Beneath the floor of a 1:80 model van, on its centre line, hangs the visible brake rigging: two levers and a pull rod. It is a fixed detail and carries no brake force. Two cross wires of 0.4 mm, the brake beams, pass through it 8.7 mm to each side of mid-length and 6.7 mm below the floor's underside. They are held at both ends by hangers fixed to the floor. The 2 mm axles turn 15.5 mm from mid-length, and the tops of the rails lie 11.7 mm below the floor. There is one on each van, 150 a year, and it gets touched when the owner changes wheels.

Levers and rod lie in one plane, so the whole rigging is one laser-cut piece of 0.5 mm card and nothing has to be lined up or pinned.

A strip 18.6 mm long and 1.0 mm high is glued edge-on under the floor. It needs no tab: the two cross wires fix its place lengthwise and in height, and glue in the eyes holds it midway along them. From it two levers, 0.6 mm wide, run down to eyes of 1.4 mm with 0.6 mm holes, which leaves 0.4 mm of card around each wire. One lever goes on below its eye, and from its foot the pull rod slopes up to the other eye.

The lowest point is 10.1 mm below the floor, 1.6 mm clear of rail height, and the piece ends well short of both axles. The rod is only 0.45 mm wide, for looks. It is narrower than the card is thick and is the first thing to tear, so the piece is best handled by its top strip until the wires are in.

The part in FreeCAD (millimetres):

```python
"""Brake linkage. Two levers and the pull rod between them, on the centre line.

Drawn flat: X runs along the van from mid-length and Y is the height (the names in Z),
with the floor's underside at Y = 12.3.
"""

import FreeCAD as App
import Part
from FreeCAD import Vector

SKIN = 0.5
WIRE_HOLE = 0.6
FLOOR_Z = 12.3  # underside of the floor
BEAM_X, BEAM_Z, BEAM_EYE = 8.7, 5.6, 1.4
HANGER_W = 0.6
ROD_W = 0.45
LEVER_FOOT = (-8.2, 2.5)
RAIL_DEPTH = 1


def bar(a, b, width):
    """A round-ended bar from a to b."""
    a, b = Vector(*a), Vector(*b)
    along = (b - a).normalize() * (width / 2)
    side = Vector(-along.y, along.x, 0)
    outline = Part.Wire([
        Part.Arc(a + side, a - along, a - side).toShape(),
        Part.LineSegment(a - side, b - side).toShape(),
        Part.Arc(b - side, b + along, b + side).toShape(),
        Part.LineSegment(b + side, a + side).toShape(),
    ])
    return Part.Face(outline).extrude(Vector(0, 0, SKIN))


def floor_rail(x0, x1):
    """The strip by which a hanging piece is glued under the floor."""
    return Part.makeBox(x1 - x0, RAIL_DEPTH, SKIN, Vector(x0, FLOOR_Z - RAIL_DEPTH, 0))


eyes = [Vector(-BEAM_X, BEAM_Z, 0), Vector(BEAM_X, BEAM_Z, 0)]

linkage = floor_rail(-BEAM_X - HANGER_W, BEAM_X + HANGER_W)
for x in (-BEAM_X, BEAM_X):
    linkage = linkage.fuse(bar((x, FLOOR_Z - RAIL_DEPTH), (x, BEAM_Z), HANGER_W))
for eye in eyes:
    linkage = linkage.fuse(Part.makeCylinder(BEAM_EYE / 2, SKIN, eye))
linkage = linkage.removeSplitter()
linkage = linkage.fuse(bar((-BEAM_X, BEAM_Z), LEVER_FOOT, HANGER_W)).removeSplitter()
linkage = linkage.fuse(bar(LEVER_FOOT, (BEAM_X, BEAM_Z), ROD_W)).removeSplitter()
for eye in eyes:
    linkage = linkage.cut(Part.makeCylinder(WIRE_HOLE / 2, SKIN, eye))

result = linkage.removeSplitter()
Part.show(result)
```
